- Keeps dust out of the joint between a robot base and the connector panel on its back. Indoors, dry. 120 a year.
- Datum: the table's plane and the base's middle plane.
- Both faces are flat. Their common outline has corners at half width 46 / height 8, 64 / 60, 64 / 155 and 53 / 210 mm, rounded to 3 mm.
- The panel is hollow: its rim is 6 mm wide, with a boss of 12 mm diameter round each screw. The corners between rim and bosses are milled to a radius of 5.5 mm.
- Six M4 screws at ±41 / 18, ±57 / 107 and ±45 / 200 mm.
- Round each screw the panel has a stop, 8 mm in diameter and 1 mm high, which bears on the base and sets the gap.
- The panel comes off for service and goes back on the same seal.

The stops fix the gap at 1 mm, so the only free size across the joint is the thickness. Closed-cell EPDM foam of 1.5 mm is squeezed by a third. That closes the joint, and the screws still pull against solid stops.

The gasket covers the panel's whole rim and follows its bosses, which gives the foam all the width there is. Six holes of 8.2 mm fit over the 8 mm stops and locate it. Toward the outer edge the narrowest land beside a hole is at the middle screws: 64 - 57 - 4.1 = 2.9 mm. Toward the panel's hollow the foam ends with the boss, and the land is narrower still, at all six holes: 6 - 4.1 = 1.9 mm.

It is cut from sheet on the laser. 120 a year doesn't pay for a cutting die, and the outline can still be changed.

The model, in FreeCAD:

```python
"""Panel gasket.

Drawn lying flat: X across from the base's middle plane, Y up from the table's plane, Z through the foam.
"""

import FreeCAD as App
import Part
from FreeCAD import Vector

FOAM = 1.5
PANEL_STOP_D = 8
BOX = [(46, 8), (64, 60), (64, 155), (53, 210)]  # half width and height of the rear box's corners
BOX_WALL, BOX_CORNER = 6, 3
PANEL_BOSS_R = 6
PANEL_CUTTER_R = 5.5
PANEL_HOLES = [(way * y, z) for y, z in ((41, 18), (57, 107), (45, 200)) for way in (1, -1)]


def rear_box_outline(inset=0):
    """The common outline of base and panel, in X and Y. inset: how far it is drawn in."""
    points = [Vector(y, z, 0) for y, z in [*BOX, *[(-y, z) for y, z in reversed(BOX)]]]
    outline = Part.Face(Part.makePolygon([*points, points[0]]))
    # drawn in past the corner radius and back out, which rounds the corners
    corner = BOX_CORNER + inset / 2
    return outline.makeOffset2D(-inset - corner).makeOffset2D(corner)


def panel_pocket():
    # the area that the cutter's centre can reach, then widened by the cutter's radius
    reach = rear_box_outline(BOX_WALL).makeOffset2D(-PANEL_CUTTER_R)
    bosses = []
    for y, z in PANEL_HOLES:
        centre = Vector(y, z, 0)
        boss = Part.Face(Part.Wire(Part.makeCircle(PANEL_BOSS_R + PANEL_CUTTER_R, centre)))
        if y < 0:
            boss.rotate(centre, Vector(0, 0, 1), 180)  # the circle's start point lies outside the pocket
        bosses.append(boss)
    return reach.cut(bosses).Faces[0].makeOffset2D(PANEL_CUTTER_R)


def panel_stops(play=0):
    return [Part.makeCylinder(PANEL_STOP_D / 2 + play, FOAM, Vector(y, z, 0)) for y, z in PANEL_HOLES]


gasket = rear_box_outline().extrude(Vector(0, 0, FOAM))
gasket = gasket.cut(panel_pocket().extrude(Vector(0, 0, FOAM)))
gasket = gasket.cut(panel_stops(0.1))

result = gasket
Part.show(result)
```
